In a pool cleaner, a round pod passes up through the open middle of a filter tray. Dirt must not slip through the gap between them, and the tray's inner ring should be pressed down on its seat. Heights are from the tray's top face.
- Pod: radius 57.9 mm at height 2.5, widening upward by 1°.
- Eight ribs on the pod, 2.4 mm proud, end at height 7.5 and can take an upward push.
- Tray: bore Ø117.4; small pips stand on its ring from radius 64.7 outward.
- The pod is lowered into the tray each time the cleaner is closed, by hand, and drawn out again for rinsing.
- Grit from 0.2 mm up; chlorinated water.
- 50,000 a year.

The gap to close is about 0.8 mm wide, and pod and tray part at every rinse, so the seal must ride on one and only touch the other. A silicone ring stretched on the pod does that without glue. It is pressed in one piece.

The band is 5 mm high and 3.6 mm thick. Its bore is 0.9 mm under the pod's radius, a stretch of 1.6%, which holds it in place. The ribs above stop it riding up when the tray pushes back.

From the band's foot a 1 mm lip slopes outward and down to a radius of 63.3 mm as moulded, about 64.2 on the pod, just inside the pips. It reaches 0.4 mm below the tray's face, so closing the cleaner bends it: that shuts the gap and presses the ring on to its seat.

CAD program (FreeCAD, mm):

```python
"""Pod collar. A band that grips the pod under its ribs, with a lip that is drawn a little into the tray.
Z points up from the pool's floor; the tray's top face is at Z = 60."""

import FreeCAD as App
import Part
from FreeCAD import Vector
from math import radians, tan

DRAFT = 1
RIM_Z = 60
HOLD_Z = RIM_Z  # the tray's top face
BOTTOM_Z = 10
POD_R = 57
SLEEVE_Z0, SLEEVE_Z1, SLEEVE_T, SLEEVE_GRIP = 62.5, 67.5, 3.6, 0.9  # the collar's band, drawn free; the pod stretches it 1.6%
SLEEVE_LIP_R, SLEEVE_LIP_T, SLEEVE_LIP_PRESS = 63.3, 1, 0.4  # its lip shuts the gap round the pod and presses the tray's ring on to its seat


def lean(height, angle=DRAFT):
    return height * tan(radians(angle))


bore, tip = POD_R + lean(SLEEVE_Z0 - BOTTOM_Z) - SLEEVE_GRIP, HOLD_Z - SLEEVE_LIP_PRESS
out = bore + SLEEVE_T
points = [
    Vector(bore, 0, SLEEVE_Z0),
    Vector(out - 0.6, 0, SLEEVE_Z0),
    Vector(SLEEVE_LIP_R - 0.6, 0, tip),
    Vector(SLEEVE_LIP_R, 0, tip),
    Vector(SLEEVE_LIP_R, 0, tip + 0.8 * SLEEVE_LIP_T),
    Vector(out, 0, SLEEVE_Z0 + 0.8 * SLEEVE_LIP_T),
    Vector(out - 0.05, 0, SLEEVE_Z1),
    Vector(bore + 0.05, 0, SLEEVE_Z1),
]
profile = Part.Face(Part.makePolygon(points + points[:1]))
collar = profile.revolve(Vector(0, 0, 0), Vector(0, 0, 1), 360)

result = collar
Part.show(result)
```
